This shaft carries a servo motor's rotor, brake hub and encoder wheel. Stations in mm behind the mounting face:

- Output end: 19 h6, from -35; 6 x 6 x 25 key starting 3 from the end; M5 tap, 12 deep. A customer's hub must stop short of the pilot, whose face is at -3.
- Bearings: bore 20, 1.5 to 15.5; bore 15, 115 to 126, with a 15 x 1 circlip behind.
- Rotor sheets: bore 27, 22 to 72, pressed on from behind.
- Balance rings: bore 26, 16 to 21 and 72 to 77.
- Brake hub: bore 20, 81 to 92.2, with a 5 x 5 x 10 key.
- Encoder wheel: 1:10 taper, 8 across at 128.2, held by an M3 screw; shaft end at 134.
- Loads: 490 N across at -17.5, 196 N along, 8.4 N m; 6000 rpm.
- 20,000 a year.

The diameters fall away from one collar toward both ends, so every part presses on from its own side without scraping another's seat. The collar, 29.4 mm across and 1 mm wide, stops the rotor sheets on one side and the front balance ring on the other.

C45 is ample. At the front bearing, 490 N x 26 mm bends a 20 mm section with 16 MPa. At the output keyway, 8.4 N m twists a 15.5 mm core with 11.5 MPa.

I turn it from both ends, mill the keyways and grind the fits between centres. The sheets and rings sit on knurls with 0.04 mm of interference, which need no grinding. The step from 19 to 20 mm lies at -3.5, so a customer's hub stops 0.5 mm before the pilot if its bore has a chamfer of 0.3 mm or less. The step's flat is only 0.3 mm wide, and a larger chamfer slides over it: 0.5 mm leaves a gap of 0.3 mm, and at 0.8 mm the hub touches the pilot. The motor's drawing must therefore limit that chamfer to 0.5 mm. Between brake hub and rear bearing the shaft drops to 19.7 mm, which lets the hub pass freely on its way to its seat.

CAD program (build123d, mm):

```python
"""Shaft."""

import math
from build123d import *

COVER_AT = 126
PITCH = {2: 0.4, 3: 0.5, 4: 0.7, 5: 0.8}
LEAD_IN = 0.5
PILOT_H = 3
FRONT_BEARING, REAR_BEARING = (20, 47, 14, 28.6), (15, 35, 11, 21.4)
FRONT_BEARING_AT, REAR_BEARING_AT = 1.5, COVER_AT - REAR_BEARING[2]
CLIP_GROOVE_D = 14.3
CLIP_GROOVE_W = 1.1
SHEET, SHEETS = 0.5, 100
STACK, STACK_AT = SHEET * SHEETS, 22
ROTOR_SEAT_D = 27
RING_BORE = 26
COLLAR_D, COLLAR_L = 29.4, 1  # stops the packs and the front ring
PRESS, BEARING_FIT, KEY_FIT = 0.04, 0.01, 0.02  # rings and core, on knurls; m5 journals; P9 keyways
SHAFT_D, SHAFT_OUT = 19, 35
SHOULDER_AT, SHOULDER_EDGE = -PILOT_H - 0.5, 0.2  # a hub stops clear of the pilot
KEY = (6, 25)
KEY_FROM_END = 3
KEY_DEPTH = 3.5
END_TAP, END_TAP_DEPTH = 5, 12
HUB_SEAT_D, HUB_AT, HUB_L = 20, 81, 11.2
HUB_KEY, HUB_KEY_DEPTH = (5, 10), 3
ABUTMENT_D = 19.7  # leaves the 6202 a face 19.3 across
STUB_D, STUB_TAPER, STUB_AT, SHAFT_END, STUB_TAP_DEPTH = 8, 1 / 10, 128.2, 134, 8  # the encoder's hub centres itself on a taper
DOWN = (Align.CENTER, Align.CENTER, Align.MAX)


def slope(degrees):
    return math.tan(math.radians(degrees))


def turned(points, rounds=()):
    """The solid that a half section of (radius, z) points sweeps about z; rounds: (index of a point, radius)."""
    with BuildPart() as solid:
        with BuildSketch(Plane.XZ) as section:
            with BuildLine():
                Polyline(*points, close=True)
            make_face()
            for index, radius in rounds:
                fillet(section.vertices().sort_by_distance((*points[index], 0))[0], radius)
        revolve(section.sketch, Axis.Z)
    return solid.part


def drill_depth(size, depth):
    return depth + 3 * PITCH[size]


def tapped_hole(size, depth):
    """A blind metric hole below z = 0, with its tapping drill's run-out and point."""
    core, deep = (size - PITCH[size]) / 2, drill_depth(size, depth)
    return turned([(0, 0), (size / 2, 0), (size / 2, -depth), (core, -depth), (core, -deep), (0, -deep - core / slope(59))])


SHAFT_STEPS = [
    (SHAFT_D, SHOULDER_AT, SHOULDER_EDGE),
    (FRONT_BEARING[0] + BEARING_FIT, FRONT_BEARING_AT + FRONT_BEARING[2], SHOULDER_EDGE),
    (RING_BORE + PRESS, STACK_AT - COLLAR_L, SHOULDER_EDGE),  # knurled
    (COLLAR_D, STACK_AT, SHOULDER_EDGE),
    (ROTOR_SEAT_D + PRESS, STACK_AT + STACK, LEAD_IN),  # knurled
    (RING_BORE + PRESS, HUB_AT, LEAD_IN),  # knurled
    (HUB_SEAT_D + PRESS / 2, HUB_AT + HUB_L + 0.6, LEAD_IN),
    (ABUTMENT_D, REAR_BEARING_AT, SHOULDER_EDGE),
    (REAR_BEARING[0] + BEARING_FIT, STUB_AT, 0.3),
]
KEY_AT, HUB_KEY_AT = KEY_FROM_END + KEY[1] / 2 - SHAFT_OUT, HUB_AT + HUB_L / 2 + 0.3
KEYWAYS = [(KEY, KEY_AT, SHAFT_D / 2 - KEY_DEPTH), (HUB_KEY, HUB_KEY_AT, HUB_SEAT_D / 2 - HUB_KEY_DEPTH)]


def stub_radius(station):
    return (STUB_D - (station - STUB_AT) * STUB_TAPER) / 2


def shaft_profile(ground=(), stock=0):
    """(radius, station) from the front end to the rear; each outside corner has a chamfer. The taper and the steps in ground keep stock."""
    radii = [(0, 0), *((d / 2, d / 2 + stock * (k in ground)) for k, (d, _, _) in enumerate(SHAFT_STEPS)), (STUB_D / 2, STUB_D / 2 + stock)]
    points = []
    for (_, station, edge), before, after in zip([(0, -SHAFT_OUT, LEAD_IN), *SHAFT_STEPS], radii, radii[1:]):
        (small, low), (large, high) = sorted((before, after))
        way = 1 if after > before else -1
        foot = small if large - small < edge + 0.1 else large - edge  # a low step is all lead-in
        corner = [(low, station + way * (low - foot))] if low >= foot else [(low, station), (foot, station)]
        points += [*corner, (high, station + way * (high - foot))][::way]
    tip = stub_radius(SHAFT_END - LEAD_IN)
    return [*points[1:], (tip + stock, SHAFT_END - LEAD_IN - stock), (tip - LEAD_IN, SHAFT_END)]


with BuildPart() as shaft:
    add(turned([(0, -SHAFT_OUT), *shaft_profile(), (0, SHAFT_END)]))
    with BuildSketch(Plane.XY.offset(COVER_AT)):
        Circle(REAR_BEARING[0])
        Circle(CLIP_GROOVE_D / 2, mode=Mode.SUBTRACT)
    extrude(amount=CLIP_GROOVE_W, mode=Mode.SUBTRACT)
    for (wide, length), middle, floor in KEYWAYS:
        with BuildSketch(Plane.YZ.offset(floor)):
            with Locations((0, middle)):
                SlotOverall(length, wide - KEY_FIT, rotation=90)
        extrude(amount=wide, mode=Mode.SUBTRACT)
    for face, size, depth in ((Location((0, 0, -SHAFT_OUT), (180, 0, 0)), END_TAP, END_TAP_DEPTH), (Location((0, 0, SHAFT_END)), 3, STUB_TAP_DEPTH)):
        with Locations(face):
            add(tapped_hole(size, depth), mode=Mode.SUBTRACT)
            Cone(0, size / 2 + 0.3, (size / 2 + 0.3) / slope(30), align=DOWN, mode=Mode.SUBTRACT)  # 60 degree centre

result = shaft.part
```
